A 35 kg indoor robot has a thin plastic skirt with a rubber contact edge on it. This part backs up the front of the skirt and leads a blow into the base plate. 200 a year.

Sizes are from the drive axle's centre, forward and sideways.
- It lies on the base plate, behind a contact edge 5 to 16 above that plate.
- Skirt's inner face: 247 forward at the middle, curving back as a superellipse (exponent 4.2, half width 246, centre 21 behind the axle).
- Plate holes for M6 screws from below: 229 forward at ±45, 213 forward at ±145.
- Two blocks, 30 wide, stand against the skirt at ±100; their backs, 217 forward, need support.
- A sensor bracket reaches 215 forward, within ±65.
- The front wheels, 173 to 211 to each side, reach 195 forward.
- The edge's lead comes in at the middle.
- Load: 14 J at 0.9 m/s, stopped in about 3.5 mm by a force that rises evenly from nothing, so 4 kN on average and 8 kN at the peak.

The blow arrives 5 to 16 above the plate, so I make the beam 15 thick and let it lie flat. It is laser-cut from 6061 plate, which gives the curved front for nothing, and tapped M6 in a jig.

The front follows the skirt 1.5 mm behind it. That lets the shell drop in freely, and a hit closes the gap before the skirt bends far. Two notches, 31 wide, take the blocks, and their backs bear on the metal behind, about 16 mm deep.

The rear edge lies 201 forward at the sides, 6 mm clear of the wheels, but steps to 217 within ±70, which leaves 2 mm to the sensor bracket. A notch 16 wide and 10 deep passes the lead.

A blow beside one M6 screw may load that screw alone, since the plate's holes have play. At the peak that is 8000 / 20 = 400 MPa in shear, with no help from friction. A class 10.9 screw shears at about 600 MPa, so the screws must be of that class.

CAD program (CadQuery, mm):

```python
"""Bumper beam. Takes a blow on the front of the skirt into the base plate.

The front is -y, x = y = 0 is the drive axle's centre, and z = 0 is the beam's underside. The heights of skirt and plate below count from the floor.
"""

import math
import cadquery as cq

WALL = 3  # formed ABS
BOND = 0.1  # glue line between the skirt and its blocks
BASE_ROWS = [(48, 249, -250, 292, 4.2), (110, 245, -246.5, 284, 4.1), (165, 240, -243, 273, 4), (195, 234, -240, 262, 3.9), (215, 224, -237, 247, 3.8), (228, 208, -234, 220, 3.7), (236, 188, -231, 172, 3.6), (240, 168, -227, 107, 3.4), (244, 150, -214, 80, 3.4)]
STEPS = 20  # spline spans in half an outline
SKIRT_BLOCK_X = 100
SKIRT_BLOCK = (30, 28, 30)
PLATE_Z, PLATE_T = 35, 5
PLATE_TOP = PLATE_Z + PLATE_T
BEAM_T, BEAM_HALF, BEAM_GAP = 15, 203, 1.5  # bumper beam behind the front of the skirt
BEAM_BACK, BEAM_STEP_X, BEAM_NOTCH = (-217, -201), 70, (16, 10)  # its rear edge before the sensor bracket and beside it; way for the contact edge's lead
BEAM_SCREWS = [(side * x, y) for side in (1, -1) for x, y in ((45, -229), (145, -213))]
UP = cq.Vector(0, 0, 1)
AFT = cq.Vector(0, 1, 0)


def eased(rows, count=3):
    """More rows between the given ones, on curves that never overshoot them and end level."""
    steps = [math.hypot(b[0] - a[0], b[1] - a[1]) for a, b in zip(rows, rows[1:])]
    rates = [[(v - u) / h for u, v in zip(a, b)] for a, b, h in zip(rows, rows[1:], steps)]
    slopes = [rates[0], *([2 * p * q / (p + q) if p * q > 0 else 0 for p, q in zip(a, b)] for a, b in zip(rates, rates[1:])), [0, *rates[-1][1:]]]
    out = []
    for k, h in enumerate(steps):
        for t in (i / count for i in range(count)):
            out.append([(1 + 2 * t) * (1 - t) ** 2 * a + t * (1 - t) ** 2 * h * p + t * t * (3 - 2 * t) * b + t * t * (t - 1) * h * q for a, b, p, q in zip(rows[k], rows[k + 1], slopes[k], slopes[k + 1])])
    return [*out, rows[-1]]


def lengthened(rows, below):
    """The rows run on past their lower end, to be trimmed."""
    a, b = rows[:2]
    return [tuple(u - (v - u) * below / (b[0] - a[0]) for u, v in zip(a, b)), *rows[1:]]


def outline_points(row):
    """Evenly spaced points round a row, anticlockwise from its widest line."""
    z, half, front, rear, n = row
    mid, halves = (front + rear) / 2, []
    turns = [k * math.pi / 600 for k in range(601)]
    rise = [math.sin(t) ** (2 / n) if 0 < k < 600 else 0 for k, t in enumerate(turns)]
    for deep in (rear - mid, front - mid):
        fine = [cq.Vector(half * math.copysign(abs(math.cos(t)) ** (2 / n), math.cos(t)), mid + deep * r, z) for t, r in zip(turns, rise)]
        run = [0]
        for a, b in zip(fine, fine[1:]):
            run.append(run[-1] + (b - a).Length)
        points = [fine[0]]
        for k in range(1, STEPS):
            s = run[-1] * k / STEPS
            i = sum(r <= s for r in run) - 1
            points.append(fine[i] + (fine[i + 1] - fine[i]) * ((s - run[i]) / (run[i + 1] - run[i])))
        halves.append([*points, fine[-1]])
    return halves[0][:-1] + halves[1][:0:-1]


def outline_wire(points):
    edges = []
    for way, half in ((1, points[: STEPS + 1]), (-1, points[STEPS:] + points[:1])):
        ends = [cq.Vector(0, way * sign, 0) * (half[1] - half[0]).Length for sign in (1, -1)]
        edges.append(cq.Edge.makeSpline(half, tangents=ends, parameters=list(range(STEPS + 1)), scale=False))
    return cq.Wire.assembleEdges(edges)


def outline(row, z, grow=0):
    """One row as a flat wire at height z."""
    ring = outline_points((z, *row[1:]))
    return outline_wire([p + (ring[(j + 1) % len(ring)] - ring[j - 1]).cross(UP).normalized() * grow for j, p in enumerate(ring)])


def skin(rows, grow):
    """A smooth body through the rows, grown square to its surface; its top is a wall too."""
    grid, wires = [outline_points(row) for row in rows], []
    for i, ring in enumerate(grid):
        below, above, moved = grid[max(i - 1, 0)], grid[min(i + 1, len(grid) - 1)], []
        for j, p in enumerate(ring):
            if i == len(grid) - 1:
                out = UP
            else:
                out = (ring[(j + 1) % len(ring)] - ring[j - 1]).cross(above[j] - below[j]).normalized()
                if i == 0:
                    out = cq.Vector(out.x, out.y, 0) * (1 / (out.x**2 + out.y**2))
            moved.append(p + out * grow)
        wires.append(outline_wire(moved))
    return cq.Solid.makeLoft(wires)


def hit(body, start):
    """Where a ray going aft first meets a body, and the outward normal there."""
    inside = cq.Edge.makeLine(start, start + AFT * 400).intersect(body)
    first = min(inside.Vertices(), key=lambda v: v.Center().y)
    face = min(body.Faces(), key=lambda f: f.distance(first))
    return first.Center(), face.normalAt(first.Center())


def skirt_seats():
    """Each front block's place on the base plate, with its y toward the wall."""
    body = skin(eased(lengthened(BASE_ROWS, 20)), -WALL)
    seats = []
    for x in (-SKIRT_BLOCK_X, SKIRT_BLOCK_X):
        point, normal = hit(body, cq.Vector(x, -400, PLATE_TOP + SKIRT_BLOCK[2] / 2))
        out = cq.Vector(normal.x, normal.y, 0).normalized()
        origin = cq.Vector(point.x, point.y, PLATE_TOP) - out * (SKIRT_BLOCK[1] / 2 + 2 * BOND)
        seats.append(cq.Plane(origin, out.cross(UP), UP))
    return seats


(middle, ends), nose = BEAM_BACK, BASE_ROWS[0][2] + WALL + BEAM_GAP
half = [(BEAM_HALF, nose - 10), (BEAM_HALF, ends), (BEAM_STEP_X, ends), (BEAM_STEP_X, middle)]
beam = (
    cq.Workplane("XY")
    .polyline(half + [(-x, y) for x, y in half[::-1]])
    .close()
    .extrude(BEAM_T)
    .edges("|Z and >Y")
    .edges("<X or >X")
    .fillet(2)
    .edges("|Z")
    .edges(cq.selectors.BoxSelector((-BEAM_STEP_X - 1, middle - 1, -1), (BEAM_STEP_X + 1, ends + 1, BEAM_T + 1)))
    .fillet(3)
)

front = cq.Workplane("XY").add(outline(BASE_ROWS[0], 0, -WALL - BEAM_GAP)).toPending().extrude(BEAM_T)
beam = beam.intersect(front)

for seat in skirt_seats():
    pocket = (
        cq.Workplane(seat)
        .workplane(offset=-PLATE_TOP)
        .center(0, SKIRT_BLOCK[1] / 2)
        .rect(SKIRT_BLOCK[0] + 1, 2 * SKIRT_BLOCK[1])
        .extrude(BEAM_T)
        .edges("|Z")
        .fillet(3)
    )
    beam = beam.cut(pocket)

notch = (
    cq.Workplane("XY")
    .center(0, nose)
    .rect(BEAM_NOTCH[0], 2 * BEAM_NOTCH[1])
    .extrude(BEAM_T)
    .edges("|Z")
    .fillet(4)
)
screws = cq.Workplane("XY").pushPoints(BEAM_SCREWS).circle(3).extrude(BEAM_T)

result = beam.cut(notch).cut(screws)
```
